This part is the lower terminal of a small piezoelectric plate: it links the plate's underside to a return wire. Positions are from the middle of the base's front top edge, x to the right and y to the rear.

- Base: flat, insulating ceramic, 16 mm wide and 9 mm deep. The part lies on it and must stay put.
- Plate: 2.5 x 3.5 mm, over x -1.25 to 1.25 and y 0.4 to 3.9, bonded through 0.05 mm of conductive adhesive. It needs flat support over its whole underside.
- Return wire: soldered on top at x -6.35, y 3.1, with a joint 0.7 mm across.
- Two soft strips, 4 mm wide, cross at x -5.7 to -1.7 and 1.7 to 5.7 and press the part down.
- A bare live wire crosses on the left at y 1.9, its underside 0.7 mm above the base.
- Current 17 mA at 10 V, in dry air.
- Ten pieces a year.

A flat conductor that sticks to the base is all this needs, so I use self-adhesive rolled copper foil, 0.2 mm thick with its adhesive. It solders readily and leaves 0.5 mm of height under the live wire.

The 5 mm width covers the plate's 3.5 mm depth with margin at front and rear. At 14 mm long and centred, it reaches 0.3 mm past the solder joint on the left, and on the right it runs right under the second strip, so both strips hold it.

The outline is a plain rectangle, cut flat. A low curl is then pressed in between a ridged block and a grooved one, since its three bends lie only 0.6 mm apart, too close for a brake: flanks at 25°, 0.5 mm inside radius, about 0.2 mm high, running at 35° to the front edge. Its foot passes through the plate's front right corner and it rises away from there, so the copper under the plate stays flat.

The part in CadQuery (millimetres):

```python
"""Copper tape.

The origin is the middle of the tape's underside, 2.5 behind the middle of the base's front top edge; z is up.
PLATE_FRONT and BASE_FRONT are measured from a line 0.8 behind the base's front edge.
"""

import math
import cadquery as cq

PLATE_W = 2.5
PLATE_FRONT = -0.4
FOIL_W, FOIL_T = 5, 0.2
FOIL_L = 14
CURL_ANGLE, CURL_R, CURL_FLANK = 25, 0.5, 0.22  # the flanks' slope, the inside radius, the straight between two bends
CURL_SLANT = 35  # the curl runs back at this angle to the front edge, under the right strip and out at the tape's right end
BASE_FRONT = -0.8
FOIL_Y = BASE_FRONT + FOIL_W / 2
SLANT = math.radians(CURL_SLANT)
CURL_SECTION = cq.Plane(
    origin=(PLATE_W / 2, PLATE_FRONT - FOIL_Y, 0),
    xDir=(math.sin(SLANT), -math.cos(SLANT), 0),
    normal=(-math.cos(SLANT), -math.sin(SLANT), 0),
)


def curl_bends(foot_r, crest_r):
    """The ends (across, z) of the three bends on one side of the tape, in a section square to the curl and from its foot."""
    slope, half = math.radians(CURL_ANGLE), FOIL_T / 2
    foot, crest = ((CURL_R + half) * math.tan(turn / 2) for turn in (slope, 2 * slope))
    flank = foot + CURL_FLANK + crest
    run, rise = flank * math.cos(slope), flank * math.sin(slope)
    middle = foot + run
    foot_z = FOIL_T + CURL_R  # the bends' centres
    crest_z = half + rise - (CURL_R + half) / math.cos(slope)
    foot_dx, foot_end = foot_r * math.sin(slope), foot_z - foot_r * math.cos(slope)
    crest_dx, crest_end = crest_r * math.sin(slope), crest_z + crest_r * math.cos(slope)
    return [
        ((0, foot_z - foot_r), (foot_dx, foot_end)),
        ((middle - crest_dx, crest_end), (middle + crest_dx, crest_end)),
        ((2 * middle - foot_dx, foot_end), (2 * middle, foot_z - foot_r)),
    ]


# the underside from left to right, then the top side back
section = cq.Workplane(CURL_SECTION).moveTo(-FOIL_L, 0)
for start, end in curl_bends(CURL_R + FOIL_T, CURL_R):
    section = section.lineTo(*start).tangentArcPoint(end, relative=False)
section = section.lineTo(FOIL_L, 0).lineTo(FOIL_L, FOIL_T)
for end, start in reversed(curl_bends(CURL_R, CURL_R + FOIL_T)):
    section = section.lineTo(*start).tangentArcPoint(end, relative=False)
section = section.lineTo(-FOIL_L, FOIL_T).close()

tape = section.extrude(FOIL_L, both=True).intersect(cq.Workplane("XY").box(FOIL_L, FOIL_W, FOIL_W))

result = tape
```
